The robot's torso is turned by a gearmotor under a plate, and I need the pinion for its shaft. Heights are from the plate's top.

The shaft is 8 mm across with a flat 3 mm off its axis, and stands only 11 mm above the plate. The driven gear is acetal: module 2, 75 teeth, 20° pressure angle, teeth thinned by 0.15 mm. It lies from 17 to 27 mm high, 100 mm from the shaft. Those centres hold to about 0.1 mm.

Peak torque at the shaft is 3 N m, both ways, at low speed. A cover closes the space at 65 mm. The pinion must come off with the motor in place, before the cover and deck are fitted. Air is damp, and there is no oil. We build five a year.

Centres of 100 mm and module 2 leave 25 teeth for the pinion. The difficulty is height: the shaft ends at 11 mm and the gear starts at 17. So the pinion has a hub below its teeth, 22 mm across and 15 long, starting 1 mm over the plate. It holds 10 mm of shaft. An M5 set screw bears on the flat and is reached from the side.

The teeth begin 5 mm beyond the shaft's end, and the middle of the mesh lies 11 mm beyond it, which I accept at this load. They are 12 mm wide and overlap the gear by 1 mm on each face.

At 3 N m the tooth force is 3 / 0.025 = 120 N. On 10 mm of mesh that is about 18 MPa at the root, easy for 6061 aluminium, which runs dry against acetal.

It is turned, reamed and hobbed. Thinning these teeth by 0.15 mm too gives 0.3 mm of backlash; 0.1 mm of centre error takes only 0.07.

CAD program (CadQuery, mm):

```python
"""Waist pinion."""

import math
import cadquery as cq

LEAD_IN = 0.5
SHAFT = 8
WAIST_MODULE = 2
PINION_TEETH = 25
WAIST_BACKLASH = 0.15
PINION_HUB, PINION_HUB_L, PINION_W, PINION_SET_Z = 22, 15, 12, 5


def polar(r, angle):
    return r * math.cos(math.radians(angle)), r * math.sin(math.radians(angle))


def gear_face(module, teeth, backlash):
    """Involute teeth of 20 degrees, the first on +x."""
    pitch = module * teeth / 2
    base, tip, root = pitch * math.cos(math.radians(20)), pitch + module, pitch - 1.25 * module

    def half(r):
        involute = lambda a: math.tan(a) - a
        return math.degrees((math.pi * module / 2 - backlash) / (2 * pitch) + involute(math.radians(20)) - involute(math.acos(min(base / r, 1))))

    foot, step = max(base, root), 360 / teeth
    middle = (foot + tip) / 2
    face = cq.Workplane("XY").moveTo(*polar(root, -half(root)))
    for k in range(teeth):
        a = k * step
        if foot > root:
            face = face.lineTo(*polar(foot, a - half(foot)))
        face = (
            face.threePointArc(polar(middle, a - half(middle)), polar(tip, a - half(tip)))
            .threePointArc(polar(tip, a), polar(tip, a + half(tip)))
            .threePointArc(polar(middle, a + half(middle)), polar(foot, a + half(foot)))
        )
        if foot > root:
            face = face.lineTo(*polar(root, a + half(root)))
        face = face.threePointArc(polar(root, a + step / 2), polar(root, a + step - half(root)))
    return face.close()


def make_waist_pinion():
    """On the waist motor's shaft; z = 0 is the hub's lower end, 1 mm over the plate's top."""
    hub = (
        cq.Workplane("XY")
        .circle(PINION_HUB / 2)
        .circle(SHAFT / 2)
        .extrude(PINION_HUB_L)
        .faces("<Z")
        .edges()
        .chamfer(LEAD_IN)
    )
    gear = (
        gear_face(WAIST_MODULE, PINION_TEETH, WAIST_BACKLASH)
        .moveTo(0, 0)
        .circle(SHAFT / 2)
        .extrude(PINION_W)
        .translate((0, 0, PINION_HUB_L))
    )
    set_screw = cq.Workplane("YZ", origin=(0, 0, PINION_SET_Z)).circle(5 / 2).extrude(PINION_HUB / 2)
    return hub.union(gear).cut(set_screw)


result = make_waist_pinion()
```
